- Four of these posts hold the two body plates of a small quadcopter apart at nose and tail; 1,600 a year.
- Plate faces: parallel, 22 mm apart.
- Screws on the axis: M3, up to 8 mm deep from below and 6 mm from above.
- Soft plastic sleeves with a 4.8 mm bore are pushed over the post and carry a camera or an antenna. They must stretch by about 4%, stay where they are set under vibration, and still slide by hand.
- The upper plate is 9 mm wide round the screw.

The sleeves decide the outside. A 4.8 mm bore stretched by 4% wants a 5 mm post, of one diameter over its whole length so that the sleeve can be set at any height. A diamond knurl gives the soft plastic something to grip.

It is turned from 6061-T6 bar of that same 5 mm. Rolling a diamond knurl of 0.5 mm pitch raises the diameter by about 0.3 mm, and a post of 5.3 mm would stretch the sleeve by 10%. So the outside is first turned down to about 4.7 mm, and the first piece is measured: the knurl's crests must stand at 5 mm. It is cut to 22 mm. A 2.5 mm core hole goes right through, and M3 is tapped 10 mm deep from each end. That is 2 mm more than the longest screw reaches, and the middle 2 mm stays untapped. Round the thread 1 mm of wall remains under the knurl's crests, and about 0.75 mm under its grooves. A 0.3 mm chamfer at the ends leads in the screws, and lets the sleeve start over the edge without being cut.

The model, in CadQuery:

```python
"""Long standoff."""

import cadquery as cq

ARM_T = 5
SPOOL_L = 17
STANDOFF_L = SPOOL_L + ARM_T
M3 = 3
M3_CORE = 2.5
STANDOFF_D, STANDOFF_THREAD = 5, 10  # diamond knurled, M3 in both ends
BREAK = 0.3  # chamfer on turned ends and mouths

standoff = (
    cq.Workplane("XY")
    .circle(STANDOFF_D / 2)
    .circle(M3_CORE / 2)
    .extrude(STANDOFF_L)
    .faces(">Z")
    .workplane()
    .hole(M3, STANDOFF_THREAD)
    .faces("<Z")
    .workplane()
    .hole(M3, STANDOFF_THREAD)
    .faces("<Z or >Z")
    .edges()
    .chamfer(BREAK)
)

result = standoff
```
